- Lower half of a hydraulic oil tank on a mobile machine.
- Datum: centre of the tank's underside.
- Finished tank: 320 mm long, 520 mm wide and 260 mm high outside, holding up to 42 L of warm oil, about 36 kg.
- Upper half: a folded hood of 1.9 mm steel that forms the top and the two 520 mm sides. The inner faces of those sides are 158 mm fore and aft; its open edges end 258 mm to left and right and 2 mm above the underside.
- Two steel foot strips, 40 mm wide, run across underneath, 120 mm fore and aft.
- An upright baffle stands on the bottom, 60 mm right of centre.
- Must stay oil-tight while the machine rocks and climbs.
- 60 a year.

The hood leaves the bottom and two ends open, so the tray supplies all three from one sheet. It is laser-cut from 1.9 mm S235, the same gauge as the hood, and folded up twice at an inside radius of 2.5 mm. The two lower edges under the ends, where oil always stands, are then bends and not seams.

The bottom is 316 mm wide and fits exactly between the planes of the hood's sides. The ends stand 258 mm either side of the centre and rise to just under the top. Along every joint the two sheets meet edge to edge as an open corner, which a welder can fill from outside without grinding a preparation.

A full tank presses on the bottom with only 0.26 m of oil, about 2.2 kPa, and the foot strips support it close to its long edges. The tray has no holes: every fitting goes into the hood.

The part in CadQuery (millimetres):

```python
"""Oil tank tray."""

import cadquery as cq

PANEL = 1.9
BEND = {PANEL: 2.5}
OIL_TANK = (320, 520, 260)


def tank_half(size):
    """A tank is two channels, one across the other: the tray has the bottom and both ends."""
    a, b, z0, z1 = size[0] / 2 - PANEL, size[1] / 2 - PANEL, PANEL, size[2] - PANEL
    r = BEND[PANEL]
    inside = (
        cq.Workplane("XY", origin=(0, 0, z0))
        .box(2 * a, 2 * b, z1 - z0, centered=(True, True, False))
        .edges("|X and <Z")
        .fillet(r)
    )
    return (
        cq.Workplane("XY")
        .box(2 * a, size[1], z1, centered=(True, True, False))
        .edges("|X and <Z")
        .fillet(r + PANEL)
        .cut(inside)
    )


result = tank_half(OIL_TANK)
```
